Inside a gripper's cup carrier, hoses and leads lie close to shafts and a rack that slide through from the other side. This piece keeps them apart. One design should serve all places.

- Passing parts: a round shaft of 20 mm, or a 10 mm rack whose end stop and screw head make it 18.5 mm wide and 15 mm high.
- At least 2 mm of air on every side.
- They pass between the carrier's rear wall and its front lip, 68 mm apart, both 2 mm stainless sheet.
- Hoses press from the sides and from below; the top lies under a flange and may stay open.
- Only the light push of hoses acts on it. No sharp edges.
- Three per carrier, two carriers a head: 72 a year.

Hoses come from three sides, so a channel open at the top does the job. It is laser-cut from 2 mm stainless 304 with two bends, and welds to the carrier's wall, which is the same steel and thickness. Tumbling takes the edges off before it goes in among the hoses.

The shaft sets the width. The channel is 31 mm wide outside and 27 mm inside, which leaves 3.5 mm on each side of a 20 mm shaft. The rack with its stop also passes: 8.5 mm remain, enough for 2 mm next to the screw head and the rest on the other side.

The sides are 24 mm high. With the floor 6 mm under the shaft, they reach above its middle, so a hose can't slip in beside it. At 66 mm long, the guard ends 2 mm short of the lip and drops in without fitting work.

CAD program (CadQuery, mm):

```python
"""Guard. The channel in which a shaft or rack of the other carrier passes."""

import cadquery as cq

SHEET = 2
WALL_Y = -153
LIP_Y = -225
GUARD_WIDE = 31
GUARD_DEEP = 24

length = WALL_Y - LIP_Y - 3 * SHEET

# The section of a bent sheet; the inside radius is one thickness.
inside = (
    cq.Workplane("XZ", origin=(0, 0, SHEET))
    .box(GUARD_WIDE - 2 * SHEET, GUARD_DEEP, length, centered=(True, False, False))
    .edges("|Y and <Z")
    .fillet(SHEET)
)

result = (
    cq.Workplane("XZ")
    .box(GUARD_WIDE, GUARD_DEEP, length, centered=(True, False, False))
    .edges("|Y and <Z")
    .fillet(2 * SHEET)
    .cut(inside)
)
```
